The upper half of a plug-in drone battery's case is wanted, 100,000 a year; users must not be able to open it. Measure from the middle of the case's front edge and from the seam. The lower half is 37 x 83 mm with 1.6 mm corners, and a tongue 0.6 mm high runs round it, 0.53 mm inside its outline. The pouch cell is 34 mm wide, lies from y 14.5 to 81.5 and ends 5.65 mm above the seam. The drone's bay allows 8 mm. Ahead of the cell a charging board lies loose, its top 1.7 mm below the seam and its rear edge at y 12.9. Behind it a wall across the lower half, from y 13.05 to 14, ends 1 mm below the seam. Cell leads cross over this wall to the board at x -15.7, -14.2 and 6.6. A USB-C socket faces right at y 7.1, level with the seam, and a forward-facing connector 10 mm wide ends 2.8 mm above it. A charging lamp sits at x -11.6, y 9.1.

Holding the board, shielding the cell and closing for good are all done by one ABS moulding with 1 mm walls, 7.7 mm high. ABS can be cemented, and a rebate 0.7 mm deep takes the tongue with 0.05 mm of play, so the joint lines itself up and has a long path for the cement.

The roof's inside is 6.7 mm above the seam. That leaves about 1 mm over the cell, because pouches swell with age.

A bulkhead hangs from the roof to 0.95 mm below the seam and keeps the cell off the parts on the board. It runs from x -12.6 to 5.2 and leaves the leads free at both ends. Two ribs on it reach down to 0.05 mm above the board and keep it in place without screws.

The openings for USB-C and connector are cut half into each part of the case at the seam, so they need no slides. A 2.5 mm hole shows the charging lamp.

CAD program (CadQuery, mm):

```python
"""Battery lid, placed as in the drone: the middle of the case's front edge is at x 0, y -4.5, and the seam at z 25."""

import math
import cadquery as cq

WALL = 1.1
RIB_DRAFT = math.tan(math.radians(0.6))
BELLY = 17
BOARD_T = 1.0
POLE_Z = 25
POLE_HALF = 5
PACK_HALF = 18.5
PACK_Y = (-4.5, 78.5)
PACK_Z = (BELLY + WALL + 0.05, 32.7)
PACK_SEAM = POLE_Z
PACK_WALL = 1
PACK_LAP = 0.6
CHARGE_Z = 22.3
CHARGE_Y = (-3.2, 8.4)
USB_Y = 2.6
CHARGE_LAMP = (-11.6, 4.6)
CELL_PADS = [(-14.2, -1), (6.6, -1), (-15.7, 2.9)]  # plus, minus, thermistor


def stack(x0, x1, y0, y1, *levels, r=0):
    """A solid through level outlines of one rectangle, each given as (z, inset)."""
    outlines = []
    for z, by in levels:
        outline = cq.Sketch().rect(x1 - x0 - 2 * by, y1 - y0 - 2 * by)
        if r:
            outline = outline.vertices().fillet(r - by)
        outlines.append(outline.moved(cq.Location(cq.Vector(0, 0, z))))
    return (
        cq.Workplane("XY")
        .placeSketch(*outlines)
        .loft(ruled=True)
        .translate(((x0 + x1) / 2, (y0 + y1) / 2, 0))
    )


def brick(x0, x1, y0, y1, z0, z1):
    return cq.Workplane("XY").box(x1 - x0, y1 - y0, z1 - z0, centered=False).translate((x0, y0, z0))


def rib(x0, x1, y0, y1, z0, z1):
    """A brick of the given size at its tip z0, which widens by its draft toward its root z1."""
    return stack(x0, x1, y0, y1, (z0, 0), (z1, -RIB_DRAFT * (z1 - z0)))


def pack_form(by=0.0):
    """The battery case's lid, or a surface so much inside it."""
    end = PACK_Z[1] - by
    return stack(
        -PACK_HALF, PACK_HALF, *PACK_Y,
        (PACK_SEAM - by, by), (end - 0.4, by + 0.1), (end, by + 0.4),
        r=1.6,
    )


def pack_lap(play):
    """The lid's rebate for the tray's tongue."""
    by = PACK_WALL / 2 + 0.03 - play
    return (
        brick(
            -PACK_HALF + by, PACK_HALF - by, PACK_Y[0] + by, PACK_Y[1] - by,
            PACK_SEAM - 0.5, PACK_SEAM + PACK_LAP + 2 * play,
        )
        .edges("|Z")
        .fillet(1.6 - by)
    )


# the USB-C socket's mouth (8.94 x 3.26) and the blade socket's
usb_mouth = (
    brick(PACK_HALF - 2, PACK_HALF + 1, USB_Y - 4.65, USB_Y + 4.65, PACK_SEAM - 1.8, PACK_SEAM + 1.8)
    .edges("|X")
    .fillet(1.7)
)
blade_mouth = brick(
    -POLE_HALF - 0.1, POLE_HALF + 0.1, PACK_Y[0] - 1, PACK_Y[0] + 2, PACK_SEAM - 1, PACK_SEAM + 3
)
lamp_hole = (
    cq.Workplane("XY", origin=(*CHARGE_LAMP, PACK_SEAM))
    .circle(2.5 / 2)
    .extrude(PACK_Z[1] + 1 - PACK_SEAM)
)

roof_z = PACK_Z[1] - 0.5
lid = (
    pack_form()
    .cut(pack_form(PACK_WALL))
    .cut(pack_lap(0.05))
    .cut(usb_mouth)
    .cut(blade_mouth)
    .cut(lamp_hole)
)

# a bulkhead stands between charger and cell, with the cell's leads at its ends; two ribs on it hold the board down
for x in (-11, 4):
    lid = lid.union(
        rib(x - 0.5, x + 0.5, CHARGE_Y[1] - 0.8, CHARGE_Y[1] + 0.6, CHARGE_Z + BOARD_T + 0.05, roof_z)
        .cut(brick(-20, 20, CHARGE_Y[1], 12, 0, PACK_SEAM - 0.9))
    )
lid = lid.union(
    rib(
        CELL_PADS[0][0] + 1.6, CELL_PADS[1][0] - 1.4,
        CHARGE_Y[1] + 0.15, CHARGE_Y[1] + 1.1,
        PACK_SEAM - 0.95, roof_z,
    )
)

result = lid
```
